A compact air cylinder has its mounting threads at the same corners as its cap screws, so one screw must do both jobs. Each cap has two, which makes 80,000 screws a year.

Measured from the cap's outer face:
- The cap has a 12.5 mm counterbore, 7.2 mm deep, then a 9.5 mm hole to its joint face at 15 mm. Nothing may stand out of the face.
- The aluminium barrel behind it is tapped M9 x 1, 16 mm deep, in an 8 mm core hole 19 mm deep.
- The customer turns an M6 screw into this screw from outside, or passes an M5 screw right through it.
- An 8 mm key drives it, to 9 N·m. This can clamp with up to 7.7 kN.
- A landing piston pulls on the cap with 2.8 kN, shared by two screws.
- Indoor machines, -20 to 80 °C.

With M9 x 1 outside and M6 inside, only about 0.9 mm of wall is left at the thread root. That decides the material. The tension area is about 23 mm², so 7.7 kN gives 340 MPa. Boron steel 23MnB4, hardened to class 10.9, carries that with room for the twist of tightening.

At 80,000 a year the head and its twelve-point socket are cold headed and the outer thread is rolled. The screw is then drilled 5.1 mm and tapped M6 right through, hardened and zinc plated. The usual 5 mm drill for M6 would leave an M5 screw next to no room to pass.

The head is 11.5 mm across and 7 mm high, so it lies 0.2 mm below the face. Its socket is 4 mm deep and leaves about 1 mm of wall at the points. Below it a round step and a cone lead into the M6 thread, which is 23 mm long.

The 22 mm shank passes 7.8 mm of cap and enters the barrel by 14.2 mm, short of the end of the tapped thread.

CAD program (build123d, mm):

```python
"""Collar screw. Hollow screw: holds a cap to the barrel and gives a mounting thread. The face under the head is z = 0."""

from build123d import *

MOUNT_THREAD = 6
HEAD_D, HEAD_L, HEAD_R = 11.5, 7, 0.5
SOCKET_AF, SOCKET_L = 8.15, 4  # double hexagon for a key of 8
SOCKET_MOUTH_D, SOCKET_CONE_D = 9.6, 8
SOCKET_STEP_L = 1  # a round step between the socket's floor and the cone of the thread
SCREW_THREAD = 9
SCREW_L = 22
SCREW_POINT = 0.6
BELOW = (Align.CENTER, Align.CENTER, Align.MIN)


def socket_section():
    """Twelve points: two hexagons, 30 degrees apart."""
    with BuildSketch() as sketch:
        RegularPolygon(SOCKET_AF / 2, 6, major_radius=False)
        RegularPolygon(SOCKET_AF / 2, 6, major_radius=False, rotation=30)
    return sketch.sketch


socket = socket_section()
with BuildPart() as screw:
    Cylinder(HEAD_D / 2, HEAD_L, align=BELOW)
    fillet(screw.edges().filter_by(GeomType.CIRCLE).sort_by(Axis.Z)[-1], HEAD_R)
    with Locations((0, 0, -SCREW_L)):
        Cylinder(SCREW_THREAD / 2, SCREW_L, align=BELOW)
    chamfer(screw.edges().filter_by(GeomType.CIRCLE).sort_by(Axis.Z)[0], SCREW_POINT)
    extrude(Plane.XY.offset(HEAD_L) * socket, -SOCKET_L, mode=Mode.SUBTRACT)
    with Locations((0, 0, HEAD_L)):
        CounterSinkHole(MOUNT_THREAD / 2, SOCKET_MOUTH_D / 2, SOCKET_L, 90)
    with Locations((0, 0, HEAD_L - SOCKET_L)):
        Hole(SOCKET_CONE_D / 2, SOCKET_STEP_L)
    with Locations((0, 0, HEAD_L - SOCKET_L - SOCKET_STEP_L)):
        CounterSinkHole(MOUNT_THREAD / 2, SOCKET_CONE_D / 2, counter_sink_angle=90)

result = screw.part
```
